- The hand lever of a press's toggle. Datum: its pivot, with the press shut; the operator is in front.
- Pivot: 8 mm rivet in a fork 7.4 mm wide, shared with a washer needing 0.7 mm on each side.
- Links: a second 8 mm rivet, 22 mm from the pivot, hanging 3° to the rear of straight down.
- Handle: plastic, starting 50 mm from the link rivet; its bar is 184 mm from that rivet, forward and 36° downward.
- Travel: 188°, handle up and over.
- Stops on the fork: shut, an upright face 9.15 mm behind the pivot; open, a floor on a line that runs under the pivot, 8 mm from its centre, and rises 25° rearward; it begins 9.15 mm behind the pivot.
- Loads: 150 N at the bar; 2 kN between the rivets, 2.8 kN if forced.
- 10,000 a year.

All loads lie in one plane, so the lever is a flat blank. The fork less its washers leaves 6 mm of thickness.

S355 suits the neck. Where the handle begins, the blank is about 10.8 mm deep: 150 N x 134 mm / 117 mm³ = 172 MPa. At the rivets, 2 kN on 8 x 6 mm is 42 MPa.

The crank's edge lies 8 mm from the link hole's centre, which puts it on the upright stop when shut. A horn beside the pivot has its edge 8 mm from the centre and lands flat on the sloping floor when open.

The tang runs to 108 mm from the link hole. It narrows to 8 mm and widens again to 10.3 mm near its rounded end, so the moulded handle cannot pull off.

Both 8.1 mm holes are drilled and reamed in one jig, which holds their 22 mm distance. The lever is tumbled and zinc-plated.

The model, in FreeCAD:

```python
"""Lever."""

from math import cos, radians, sin, tan

import FreeCAD as App
import Part
from FreeCAD import Vector

A_Z = 357
CRANK = 22
PAST_LOCK = 3
PAST_TOP = 5
HORN = 25
SWEEP = 180 + PAST_LOCK + PAST_TOP
B_Y, B_Z = CRANK * sin(radians(PAST_LOCK)), A_Z - CRANK * cos(radians(PAST_LOCK))
PIVOT = 8.1
LEVER_T = 6
EYE_R = 8
HANDLE_DIP = 36
NECK_FROM = 50
TANG_L = 108


def outline(corners):
    """A flat face through corners ((x, y), radius), given anticlockwise."""
    points = [Vector(x, y, 0) for (x, y), r in corners]
    arcs = []
    for i, (_, r) in enumerate(corners):
        p = points[i]
        back = (points[i - 1] - p).normalize()
        ahead = (points[(i + 1) % len(points)] - p).normalize()
        half = back.getAngle(ahead) / 2
        inward = (back + ahead).normalize()
        setback = r / tan(half)
        arcs.append((p + back * setback, p + inward * (r / sin(half) - r), p + ahead * setback))
    edges = []
    for i, (start, middle, end) in enumerate(arcs):
        edges.append(Part.LineSegment(arcs[i - 1][2], start).toShape())
        edges.append(Part.Arc(start, middle, end).toShape())
    return Part.Face(Part.Wire(edges))


def turned(x, y, angle):
    """The point (x, y) turned about the pivot, in degrees."""
    a = radians(angle)
    return x * cos(a) - y * sin(a), x * sin(a) + y * cos(a)


def along(u, v):
    """A point on the handle, u out from the crank pin and v across."""
    x, y = turned(-u, v, HANDLE_DIP)
    return B_Y + x, B_Z - A_Z + y


def raised(u, v):
    return turned(u, v, SWEEP + HORN)


def lug(u, v):
    return turned(u, v, PAST_LOCK)


def lever_outline():
    """About the pivot, as it stands locked. The horn lands on the fork's floor when the lever is up."""
    return outline([
        (along(11, 9.5), 8),
        (along(NECK_FROM - 6, 5.6), 30),
        (along(TANG_L - 14, 4), 20),
        (along(TANG_L, 5.5), 3),
        (along(TANG_L, -5.5), 3),
        (along(TANG_L - 14, -4), 20),
        (along(NECK_FROM - 6, -5.6), 30),
        (lug(EYE_R, -CRANK - 4.3), EYE_R),
        (lug(EYE_R, EYE_R * tan(radians(90 + PAST_TOP + HORN) / 2)), EYE_R),
        (raised(17, -EYE_R), 3),
    ])


lever = lever_outline().extrude(Vector(0, 0, LEVER_T))
for x, y in [(0, 0), (B_Y, B_Z - A_Z)]:
    lever = lever.cut(Part.makeCylinder(PIVOT / 2, LEVER_T + 2, Vector(x, y, -1)))

result = lever
Part.show(result)
```
